Top plate of a lift column. Datum: lifting screw's axis, at the uprights' top face, z up, mm.

- Left upright, x −46: M4 at y ±45, 6 mm dowels at ±27. Right, x 46: M4 at y 25, 45.
- Screw's upper bearing: 19 across, z −11 to −5.
- Brake: 48 across, from z −3 up; three M2.5 on a 42 circle from 90°. Its 3 mm lead goes down at the front (−y).
- Six M4 screws beneath, on a 32 circle at 0, ±45, 135, 180 and 225°, are tightened from above before the brake goes on.
- Two M6 rubber buffers at x ±40 push up with 2.6 kN together.
- Covers: M2.5 at y ±81.5, x ±37 and ±47, z 4.
- Sensor bracket: M3 in the face x 52, y −38 and −46, z 4.
- Moving plates pass beyond |x| 64; the table descends to z 13, and the lifting nut, 22 across, rises to z −12.2 with the buffers squeezed.

The screw's bearing and the brake must share an axis that the dowels place, so one milled and bored piece of 6061 holds them all.

Most of it is 8 mm plate, 104 by 163 mm. That is long enough to reach the covers at both ends and narrow enough to leave 12 mm to the moving plates. Only the middle needs depth: a 56 mm boss reaches 11 mm down. The brake sinks into it from above and the bearing enters from below.

Six 8.5 mm holes through the boss let the M4 screws and their driver pass. They open into the brake's pocket, so the brake covers them afterwards.

Two windows of 56 by 42 mm save weight, and the brake's lead runs along a groove to the front one. The buffers sit 6 mm from the uprights' middle lines, but the nearest screws that take their push are 26 mm away on the right and 45 mm on the left. The M4 heads are sunk below the top face, clear of the descending table.

The model, in build123d:

```python
"""Head plate."""

import math
from build123d import *

PITCH = {2.5: 0.45, 3: 0.5, 4: 0.7, 5: 0.8, 6: 1}
CLEAR = {2.5: 2.9, 3: 3.4, 4: 4.8, 5: 5.8, 6: 6.6}  # ISO 273; coarse for M4 and M5, as the right upright is aligned in the play of its screws
COUNTERBORE = {3: 6.5, 4: 8, 5: 10, 6: 11}
THREAD_DEPTH = {2.5: 5.5, 3: 7, 4: 9.5, 5: 11, 6: 11}
SUNK_D = 2.5
DOWEL_D = 6
DOWEL_SLIP = DOWEL_D + 0.03  # the dowels are pressed into the left upright, and slip into this plate
LEAD_IN = 0.5
FLOOR = 12
SHEET = 2
COLUMN = 83.5
PLINTH = COLUMN - SHEET
PANEL_SCREW_X = 37
WING_SCREW_X = 47
CARRIAGE_X = 70
RAIL_L = 200
GUIDE_H = 13
CARRIAGE_T, SEAT = 12, 2  # the guide blocks are let into the moving plates this far
SEAT_X = CARRIAGE_X - CARRIAGE_T / 2 + SEAT
RAIL_X = SEAT_X - GUIDE_H
UPRIGHT_T = 16
UPRIGHT_H = RAIL_L + 1
SHOULDER = 1
UPRIGHT_X = RAIL_X + SHOULDER - UPRIGHT_T / 2
NARROW_FEET = (25, 45)
FOOT_DOWEL_Y = 24
WIDE_HEADS, NARROW_HEADS, HEAD_DOWEL_Y = (-45, 45), NARROW_FEET, 27
HEAD_SCREWS = [(-UPRIGHT_X, y) for y in WIDE_HEADS] + [(UPRIGHT_X, y) for y in NARROW_HEADS]
FOOT_DOWELS, HEAD_DOWELS = ([(-UPRIGHT_X, -y), (-UPRIGHT_X, y)] for y in (FOOT_DOWEL_Y, HEAD_DOWEL_Y))
HEAD_Z = FLOOR + UPRIGHT_H
HEAD_W, HEAD_T, HEAD_SINK, HEAD_WINDOW, HEAD_WINDOW_Y = 104, 8, 4.4, (56, 42), 54
EAR_TOP = HEAD_Z + HEAD_T
BOSS_D, BOSS_H, BOSS_FLOOR, ACCESS_D, LEAD_WAY = 56, 11, 8, 8.5, (8, 6)
WINDOW_R = 8
STEADY_D = 19
STEADY_Z = HEAD_Z - BOSS_H
PAD_X = 40
PAD_STUD = 6
NUT_PCD = 32
NUT_ANGLES = (-45, 0, 45, 135, 180, 225)
BRAKE_D = 48
BRAKE_PCD = 42
BRAKE_Z = STEADY_Z + BOSS_FLOOR
BRACKET_SCREW_Y = (-38, -46)
BOTH_SIDES = [Rot(0, 0, 0), Rot(0, 0, 180)]
RIGHT = (1, 0, 0)
FRONT = (0, -1, 0)
BELOW = (0, 0, -1)
ABOVE = (0, 0, 1)


def facing(way, x, y, z):
    """The place of a hole or screw on a face that looks this way."""
    return Plane((x, y, z), z_dir=way).location


def polar(radius, angle):
    return radius * math.cos(math.radians(angle)), radius * math.sin(math.radians(angle))


NUT_SCREWS = [polar(NUT_PCD / 2, angle) for angle in NUT_ANGLES]
BRAKE_SCREWS = [polar(BRAKE_PCD / 2, 90 + 120 * k) for k in range(3)]


def tapped(places, d, depth=None):
    """Blind threads, drilled three pitches deeper."""
    depth = depth or THREAD_DEPTH[d]
    with Locations(*places):
        for diameter, length in ((d, depth), (d - PITCH[d], depth + 3 * PITCH[d])):
            Cylinder(diameter / 2, length, align=(Align.CENTER, Align.CENTER, Align.MAX), mode=Mode.SUBTRACT)


def drilled(places, d, depth, mouth=0):
    """Plain holes or through threads, countersunk at 90 degrees to the diameter of the mouth."""
    down = (Align.CENTER, Align.CENTER, Align.MAX)
    with Locations(*places):
        Cylinder(d / 2, depth, align=down, mode=Mode.SUBTRACT)
        if mouth:
            Cone(d / 2, mouth / 2, (mouth - d) / 2, align=down, mode=Mode.SUBTRACT)


def seat(places, d, depth):
    """Reamed or bored holes with a lead-in."""
    drilled(places, d, depth, d + 2 * LEAD_IN)


def counterbored(places, d, sink, depth):
    drilled(places, CLEAR[d], depth)
    drilled(places, COUNTERBORE[d], sink)


def rod(d, z0, z1, mode=Mode.ADD):
    with Locations((0, 0, (z0 + z1) / 2)):
        Cylinder(d / 2, z1 - z0, mode=mode)


def column_screws(reach, z):
    """A row of screws through the panels and the side covers' wings, front and back."""
    return [side * facing(FRONT, k * x, -reach, z) for side in BOTH_SIDES for x in (PANEL_SCREW_X, WING_SCREW_X) for k in (-1, 1)]


with BuildPart() as head:
    with BuildSketch():
        RectangleRounded(HEAD_W, 2 * PLINTH, 1)
        with Locations((0, -HEAD_WINDOW_Y), (0, HEAD_WINDOW_Y)):
            RectangleRounded(*HEAD_WINDOW, WINDOW_R, mode=Mode.SUBTRACT)
    extrude(amount=HEAD_T)
    rod(BOSS_D, -BOSS_H, 0)
    seat([(0, 0, HEAD_T)], BRAKE_D, EAR_TOP - BRAKE_Z)
    seat([(0, 0, BRAKE_Z - HEAD_Z), facing(BELOW, 0, 0, -BOSS_H)], STEADY_D, BOSS_FLOOR)
    with Locations((0, 0, HEAD_T)):  # the way for the brake's lead
        Box(LEAD_WAY[0], HEAD_WINDOW_Y, LEAD_WAY[1], align=(Align.CENTER, Align.MAX, Align.MAX), mode=Mode.SUBTRACT)
    drilled([facing(BELOW, x, y, -BOSS_H) for x, y in NUT_SCREWS], ACCESS_D, BOSS_FLOOR)  # the six M4 screws beneath and their driver pass here
    drilled([facing(BELOW, x, y, -BOSS_H) for x, y in BRAKE_SCREWS], 2.5, BOSS_FLOOR)
    drilled([(k * PAD_X, 0, HEAD_T) for k in (-1, 1)], PAD_STUD, HEAD_T)
    seat([facing(way, x, y, z) for x, y in HEAD_DOWELS for way, z in ((BELOW, 0), (ABOVE, HEAD_T))], DOWEL_SLIP, HEAD_T)
    counterbored([(x, y, HEAD_T) for x, y in HEAD_SCREWS], 4, HEAD_SINK, HEAD_T)
    tapped(column_screws(PLINTH, HEAD_T / 2), SUNK_D)
    tapped([facing(RIGHT, HEAD_W / 2, y, HEAD_T / 2) for y in BRACKET_SCREW_Y], 3)

result = head.part
```
